This shaft takes torque from an air vane to a rod that slides inside it. From its front end, z = 0, it holds a ball spline nut, 15 x 25 mm, at z = 4.5 to 29.5, with a 3 x 10 mm key at 17, and a 15 mm plug, 3 mm deep, in front. Outside, a 20 mm bore surrounds it to z = 37, and a 17 x 1.5 mm O-ring seals there. A 6802 bearing sits at 42.5 and takes up to 400 N rearward; a 6801 at 72.5 must float. Between them is a plastic vane hub, 12.2 mm long, centred at 57.5. A stop lever fills 78 to 85.5 and takes blows of 7.1 N m. A nut behind it clamps the lever and presses a seal, 9.3 to 10.8 mm across, on the shaft's end. The rod is 8 mm across as far as z = 72.5, then 7. 1,500 a year.

Thin walls and repeated blows call for 42CrMo4, turned from both ends, with ground journals and nut seat. The diameters fall toward the rear, so bearings, vane and lever all slide on from there.

The front is 18.4 mm outside and 15 inside, with a window for the key and a circlip groove to hold the nut. A 19.8 mm land carries the O-ring. The 6802's seat is 15.01 mm, a light press, with a shoulder in front for the thrust. The rear journal is 11.99 mm and lets its bearing float.

Eight rounded teeth, 14 over 12.4 mm, spread the vane's torque over soft plastic. Four more hollows, just as deep, drive the lever. They end at z = 78 as a shoulder to clamp against, and run out through the M12 x 1 thread. Their 10.4 mm root round the 7.4 mm bore sees about 43 MPa in a blow. The bore is 8.4 mm as far as z = 73, to clear the thick part of the rod.

CAD program (FreeCAD, mm):

```python
"""Hollow shaft, built with its front end at z = 0 and z toward the rear.

The constants that place things along the unit are stations: distances behind the front cover's face, which lies 105.5 mm ahead of z = 0.
"""

import math
import FreeCAD as App
import Part
from FreeCAD import Vector

STROKE = 40
COVER_L = 21
BARREL_L = 119
PLATE_L = 11
FRONT_L = 12
REAR_L = 13
PLATE_AT = COVER_L + BARREL_L
FRONT_AT = PLATE_AT + PLATE_L
REAR_AT = FRONT_AT + FRONT_L
CAP_AT = REAR_AT + REAR_L
EDGE = 0.3  # broken edges and lead-ins
TIGHT = 0.02  # off the width of the key's window, for a press fit
SEAT = 0.01  # interference of a ball bearing's tight seat
FLOAT = 0.1  # the thread starts this far in front of the nut's face
SMALL_BEARING = (12, 21, 5)  # 6801
LARGE_BEARING = (15, 24, 5)  # 6802
BEARING_W = SMALL_BEARING[2]
CIRCLIP_SLOT = 1.1
CIRCLIP_GROOVES = {12: 11.5, 15: 15.7}
RING_SLOT = 2
TAIL = 5.5
PISTON_AT = 63
PISTON_L = 18
DAMPER_L = 12
DAMPER_TRAVEL = 3
FRONT_STOP_AT = PISTON_AT - PISTON_L / 2 - STROKE / 2
REAR_STOP_AT = FRONT_STOP_AT + PISTON_L + STROKE
CENTRING_BORE = 20
LARGE_BEARING_AT = 148
CHAMBER_W = 15
FLUTE_D, VANE_TEETH = 10, (14, 12.4, 8)  # tip and root diameters, and number
SEAT_FLANGE = (17, 1.5)
SHAFT_AT, SHAFT_END = REAR_STOP_AT + DAMPER_L + SEAT_FLANGE[1], 194.7
CENTRING_D, LAND_D, LAND, NECK_D = 18.4, 19.8, (136, 141), 17.5
ROTARY_GROOVE = 17.35
ROTARY_AT = 138.1
NUT_D = 15
NUT_L = 25
NUT_AT = 110
NUT_KEY = (3, 10)
SHAFT_BORE, TAIL_BORE = 8.4, 7.4
SPLINE_END = NUT_AT + NUT_L + STROKE / 2
REAR_JOURNAL = SMALL_BEARING[0] - SEAT  # g5: the rear bearing floats, and comes off with its housing
LEVER_TEETH = (REAR_JOURNAL, 10.4, 4)
GLAND_THREAD = 12
GLAND_CHAMFER = 0.6
GLAND_RELIEF = (10.7, 1.5)
TRACK_L = 7
TRACK_AT = CAP_AT + TRACK_L
LEVER_AT = TRACK_AT + 0.5
LEVER_L = 7.5
GLAND_AT = LEVER_AT + LEVER_L


def broken(rows):
    """An outline with its chamfers cut: rows of (diameter, z)."""
    out = []
    for k, (d, z, *size) in enumerate(rows):
        for near in (rows[k - 1], rows[(k + 1) % len(rows)]) if size else ():
            share = size[0] / math.hypot((near[0] - d) / 2, near[1] - z)
            out.append((d + (near[0] - d) * share, z + (near[1] - z) * share))
        if not size:
            out.append((d, z))
    return out


def section(outside, inside=()):
    """Half section of a turned piece; both outlines run from front to rear."""
    points = [Vector(d / 2, 0, z) for d, z in broken([*outside, *inside[::-1]])]
    return Part.Face(Part.makePolygon(points + points[:1]))


def band(inner, outer, z0, z1):
    """Half section of a plain ring or groove."""
    return section([(outer, z0), (outer, z1)], [(inner, z0), (inner, z1)])


def turned(half, seam):
    """A half section revolved about the shaft's axis, its seam at the given angle."""
    start = half.rotated(Vector(0, 0, 0), Vector(0, 0, 1), seam)
    return start.revolve(Vector(0, 0, 0), Vector(0, 0, 1), 360)


def flutes(root, count, z, length):
    """The hollows between the shaft's rounded teeth."""
    hollow = Part.makeCylinder(FLUTE_D / 2, length, Vector((root + FLUTE_D) / 2, 0, z))
    return [hollow.rotated(Vector(0, 0, 0), Vector(0, 0, 1), (k + 0.5) * 360 / count) for k in range(count)]


def on_shaft(rows):
    """Rows by station, in the shaft's own z."""
    return [(d, station - SHAFT_AT, *size) for d, station, *size in rows]


VANE_FROM, VANE_TO = REAR_AT - CHAMBER_W / 2, REAR_AT + CHAMBER_W / 2 - 0.5
THREAD_AT = GLAND_AT - FLOAT
SHAFT_FRONT = on_shaft([(CENTRING_D, SHAFT_AT, 0.5), (CENTRING_D, LAND[0] - 0.6), (LAND_D, LAND[0])])
SHAFT_REAR = on_shaft([
    (LAND_D, LAND[1], EDGE), (NECK_D, LAND[1]), (NECK_D, LARGE_BEARING_AT, 0.2),
    (LARGE_BEARING[0] + SEAT, LARGE_BEARING_AT), (LARGE_BEARING[0] + SEAT, LARGE_BEARING_AT + BEARING_W + EDGE, EDGE),
    (VANE_TEETH[0], LARGE_BEARING_AT + BEARING_W + EDGE), (VANE_TEETH[0], VANE_TO, 0.5),
    (REAR_JOURNAL, VANE_TO), (REAR_JOURNAL, THREAD_AT - 0.5), (GLAND_THREAD, THREAD_AT), (GLAND_THREAD, SHAFT_END)])
SHAFT_NUT_SEAT = on_shaft([(NUT_D, SHAFT_AT, EDGE), (NUT_D, NUT_AT + NUT_L), (SHAFT_BORE, NUT_AT + NUT_L, EDGE)])
SHAFT_STEP = SPLINE_END + STROKE / 2 + DAMPER_TRAVEL + 0.5
SHAFT_INSIDE = SHAFT_NUT_SEAT + on_shaft([(SHAFT_BORE, SHAFT_STEP), (TAIL_BORE, SHAFT_STEP + 0.2), (TAIL_BORE, SHAFT_END, EDGE)])
SHAFT_GROOVES = {  # diameter, z, width
    "rotary ring": (ROTARY_GROOVE, ROTARY_AT - RING_SLOT / 2 - SHAFT_AT, RING_SLOT),
    "thread relief": (GLAND_RELIEF[0], THREAD_AT - GLAND_RELIEF[1] - SHAFT_AT, GLAND_RELIEF[1]),
    "nut circlip": (CIRCLIP_GROOVES[15], NUT_AT - CIRCLIP_SLOT - SHAFT_AT, CIRCLIP_SLOT),
}
SHAFT_FLUTES = [(*VANE_TEETH[1:], VANE_FROM - SHAFT_AT), (*LEVER_TEETH[1:], LEVER_AT - SHAFT_AT)]  # root, number, z
NUT_KEY_AT = NUT_AT + NUT_L / 2
KEY_WINDOW = (NUT_KEY[0] - TIGHT, NUT_KEY[1])  # P9

# the seams lie in the hollows, so that no tooth is split
shaft = turned(section(SHAFT_FRONT + SHAFT_REAR, SHAFT_INSIDE), 30)
for name, (d, z, width) in SHAFT_GROOVES.items():
    inner, outer = (TAIL, d) if name == "nut circlip" else (d, CENTRING_BORE + 1)
    shaft = shaft.cut(turned(band(inner, outer, z, z + width), 45))

# chamfer at the thread's end
end = SHAFT_END - SHAFT_AT
chamfer = section(
    [(GLAND_THREAD + 2 * GLAND_CHAMFER, end - 2 * GLAND_CHAMFER), (GLAND_THREAD + 2 * GLAND_CHAMFER, end + GLAND_CHAMFER)],
    [(GLAND_THREAD - 4 * GLAND_CHAMFER, end + GLAND_CHAMFER)])
shaft = shaft.cut(turned(chamfer, 45))

for root, count, z in SHAFT_FLUTES:
    for hollow in flutes(root, count, z, SHAFT_END - SHAFT_AT):
        shaft = shaft.cut(hollow)

# the key's window, through the wall on +y
r = KEY_WINDOW[0] / 2
z0 = NUT_KEY_AT - SHAFT_AT - KEY_WINDOW[1] / 2 + r
z1 = NUT_KEY_AT - SHAFT_AT + KEY_WINDOW[1] / 2 - r
window = Part.Wire([
    Part.LineSegment(Vector(r, 0, z0), Vector(r, 0, z1)).toShape(),
    Part.Arc(Vector(r, 0, z1), Vector(0, 0, z1 + r), Vector(-r, 0, z1)).toShape(),
    Part.LineSegment(Vector(-r, 0, z1), Vector(-r, 0, z0)).toShape(),
    Part.Arc(Vector(-r, 0, z0), Vector(0, 0, z0 - r), Vector(r, 0, z0)).toShape(),
])
shaft = shaft.cut(Part.Face(window).extrude(Vector(0, CENTRING_D, 0)))

result = shaft
Part.show(result)
```
